Please design the piece that holds motor and worm against a gear of 52 mm outside diameter. Datum: the gear's centre, x toward the worm, y along it, z along the gear's axis.

- Worm axis at x = 33, z = 0.
- Motor: NEMA 17, front face at y = 29, body beyond it; 22 mm pilot, four M3 on a 31 mm square.
- The worm's far end runs in a 22 × 7 mm ball bearing with its outer face at y = −28.1. It takes up to 152 N of thrust both ways; a plate screwed over it at z = ±15 retains it.
- Base: a flat at z = −24 with two M4 threads at x = 47, y = ±12.
- Two M6 screws come up from below at x = 28.3, y = ±28.3 and end only 0.3 mm short of that flat; some may be a little long.

The gear mesh is set by moving this piece. 200 a year, indoors in grease.

Motor pilot and bearing seat must line up, so I make one piece instead of two brackets: 6061, milled from a block. A 5 mm foot joins a 5 mm motor wall and an 8.9 mm bearing lug.

The foot's two 4.5 mm holes let it slide a quarter of a millimetre each way on its M4 screws, which sets the backlash. Two pockets, 9 mm wide and 1 mm deep, keep the underside off the screw tips; otherwise a long one could lift the bracket after setting.

The bearing seat is 6.8 ± 0.05 mm deep from the lug's outer face at y = −27.9, so a full 7 mm ring stands 0.2 mm proud and its cover plate clamps it. A ring may be up to 0.12 mm narrow, and in a 6.9 mm seat it would lie 0.02 mm below the lug's face, loose under the thrust; in this one every ring stands at least 0.03 mm proud. A 2.1 mm shoulder backs it. Thrust bends the lug at its foot: 152 × 19 / (26 × 8.9² / 6) = 8 MPa.

The motor wall stops about 1 mm short of the gear's teeth, and the lug 1.6 mm.

The part in CadQuery (millimetres):

```python
"""Worm bracket. Carries the stepper at one end and the worm's thrust bearing at the other; it slides on its screws to set the backlash."""

import math
import cadquery as cq

MODULE = 1
WHEEL_TEETH = 50
WORM_PITCH_D = 16
WORM_X = (MODULE * WHEEL_TEETH + WORM_PITCH_D) / 2
PAD, BRACKET_BASE, BRACKET_X, BRACKET_TOP, BRACKET_SCREW = -24, 5, (26, 53), 20, (47, 12)
BRACKET_POCKET = (9, 1)  # diameter and depth of two pockets in the bracket's underside, over the tips of the M6 screws that come up from below
MOTOR_FACE, MOTOR_WALL, LUG, LUG_W, KEEPER_SCREW = 29, 5, (-27.9, -19), 26, 15
KEEPER_NIP = 0.2  # a full 7 mm ring stands so far proud of the lug, so that one 0.12 mm narrow is clamped too
STEPPER = (42.3, 34)
STEPPER_HOLES = 31
STEPPER_PILOT = 22
WORM_BEARING = (8, 22, 7)
PAN_PCD = 80
CLEAR = {3: 3.4, 4: 4.5, 5: 5.5, 6: 6.6, 10: 11}


def cos(degrees):
    return math.cos(math.radians(degrees))


def corners(x, y):
    return [(a * x, b * y) for a in (-1, 1) for b in (-1, 1)]


def square_on(circle):
    """Four points on a bolt circle, at 45 degrees."""
    return corners(circle / 2 * cos(45), circle / 2 * cos(45))


STEPPER_AT = cq.Workplane("XZ", origin=(WORM_X, MOTOR_FACE - MOTOR_WALL, 0))
LUG_END = cq.Workplane("XZ", origin=(WORM_X, LUG[0], 0))
BRACKET_SCREWS = [(BRACKET_SCREW[0], y) for y in (-BRACKET_SCREW[1], BRACKET_SCREW[1])]
BRACKET_POCKETS = [(x, y) for x, y in square_on(PAN_PCD) if x > 0]
PILOT_BORE, WORM_SHOULDER, WORM_BEARING_SEAT = STEPPER_PILOT + 0.2, WORM_BEARING[1] - 3, WORM_BEARING[1] + 0.01  # H7, under a keeper

half = STEPPER[0] / 2 - 1

# foot
foot = cq.Workplane("XY", origin=(BRACKET_X[0], LUG[0], PAD)).box(
    BRACKET_X[1] - BRACKET_X[0], MOTOR_FACE - LUG[0], BRACKET_BASE, centered=False
)

# motor wall and bearing lug
wall = cq.Workplane("XY", origin=(WORM_X - half, MOTOR_FACE - MOTOR_WALL, PAD)).box(
    BRACKET_X[1] - WORM_X + half, MOTOR_WALL, BRACKET_TOP - PAD, centered=False
)
lug = cq.Workplane("XY", origin=(WORM_X, LUG[0], PAD)).box(
    LUG_W, LUG[1] - LUG[0], BRACKET_TOP - PAD, centered=(True, False, False)
)

bracket = (
    foot.union(wall)
    .union(lug)
    .edges("|Z")
    .filter(lambda e: abs(e.Center().x - BRACKET_X[0]) < 0.01)
    .fillet(3.5)
)

bracket = (
    bracket.copyWorkplane(STEPPER_AT)
    .hole(PILOT_BORE, MOTOR_WALL)
    .copyWorkplane(STEPPER_AT)
    .rarray(STEPPER_HOLES, STEPPER_HOLES, 2, 2)
    .hole(CLEAR[3], MOTOR_WALL)
)

bracket = (
    bracket.copyWorkplane(LUG_END)
    .cboreHole(WORM_SHOULDER, WORM_BEARING_SEAT, WORM_BEARING[2] - KEEPER_NIP, LUG[1] - LUG[0])
    .copyWorkplane(LUG_END)
    .pushPoints([(0, -KEEPER_SCREW), (0, KEEPER_SCREW)])
    .hole(3, LUG[1] - LUG[0])
)

bracket = (
    bracket.copyWorkplane(cq.Workplane("XY", origin=(0, 0, PAD + BRACKET_BASE)))
    .pushPoints(BRACKET_SCREWS)
    .hole(CLEAR[4], BRACKET_BASE)
    .copyWorkplane(cq.Workplane("XY", origin=(0, 0, PAD + BRACKET_POCKET[1])))
    .pushPoints(BRACKET_POCKETS)
    .hole(BRACKET_POCKET[0], BRACKET_POCKET[1])
)

result = bracket
```
